A vertical lead screw raises and lowers the working head of a screed machine. This block carries the screw's two bearings on an upright plate.

- Datum: screw axis x = y = 0; outer face of the lower bearing z = 0.
- Bearings: 8 × 22 × 7 mm, with flanges 25 mm across and 1.5 mm thick. A spacer between the inner rings sets their outer faces 22 mm apart, flanges outward.
- Plate: face at y = 14, 8 mm thick, can be drilled; screws go in from its back.
- Rail blocks slide past at x = ±21, and a plate slides past at y = -14. The screw's nut comes up to z = -7.
- Thrust: up to 400 N either way, and 900 N if the head runs against its stop.
- A 50 Hz shaker works on the head. 150 a year.

Thrust acts both ways, so each bearing's flange should press on solid metal from outside. That makes the height 22 - 2 × 1.5 = 19 mm and lets one plain bore run right through. Both seats are then cut in one pass and lie in line. The bore is 22 N7, a press fit that the shaker won't loosen, with a lead-in at each end.

The sliding neighbours set the outline. At 40 mm wide the block clears the rail blocks by 1 mm a side, and its front at y = -13 clears the plate by 1 mm.

Four M4 threads in the back, at x = ±15.5 and 10 mm apart in height, hold it. A thrust of 900 N acts 14 mm from the plate and tries to tip the block; the outer pair of screws then takes about 400 N each, which M4 carries easily.

It is milled from aluminium 6061.

The model, in build123d:

```python
"""Thrust block."""

from build123d import *

UP = (0, 0, 1)
DOWN = (0, 0, -1)
AFT = (0, 1, 0)
HANDS = (-1, 1)  # left, right
BASE = (Align.CENTER, Align.CENTER, Align.MIN)
CUT = Mode.SUBTRACT
LEAD_IN = 0.5
BEARINGS = {6002: (15, 32, 9), 7203: (17, 40, 12), 608: (8, 22, 7)}
TRACK_SEAT, SPINDLE_SEAT, THRUST_SEAT = (BEARINGS[number][1] - 0.02 for number in (6002, 7203, 608))  # 32 N7, 40 N7 and 22 N7
THRUST_H = 22
SMALL_BLOCK_X = 15.5
THRUST_ZS = (6, 16)
THRUST_FLANGE = 1.5


def on(point, way):
    """A place whose z axis points that way."""
    return Location(Plane(point, z_dir=way))


def block(x0, x1, y0, y1, z0, z1, mode=Mode.ADD):
    with Locations(((x0 + x1) / 2, (y0 + y1) / 2, (z0 + z1) / 2)):
        Box(abs(x1 - x0), abs(y1 - y0), abs(z1 - z0), mode=mode)


def holes(points, facing, d, depth):
    """Plain holes in a face that looks toward facing; a thread is drawn at its major diameter."""
    with Locations(*[on(p, -Vector(facing)) for p in points]):
        Cylinder(d / 2, depth, align=BASE, mode=CUT)


def seats(points, facing, d, depth):
    """Fitting bores, with a lead-in."""
    holes(points, facing, d, depth)
    with Locations(*[on(p, -Vector(facing)) for p in points]):
        Cone(d / 2 + LEAD_IN, d / 2, LEAD_IN, align=BASE, mode=CUT)


seat, low, top = THRUST_SEAT, THRUST_FLANGE, THRUST_H - THRUST_FLANGE
with BuildPart() as part:
    block(-20, 20, -13, 14, low, top)
    seats([(0, 0, top)], UP, seat, top)  # 22 N7 for two F608
    seats([(0, 0, low)], DOWN, seat, 1)
    holes([(h * SMALL_BLOCK_X, 14, z) for h in HANDS for z in THRUST_ZS], AFT, 4, 12)

result = part.part
```
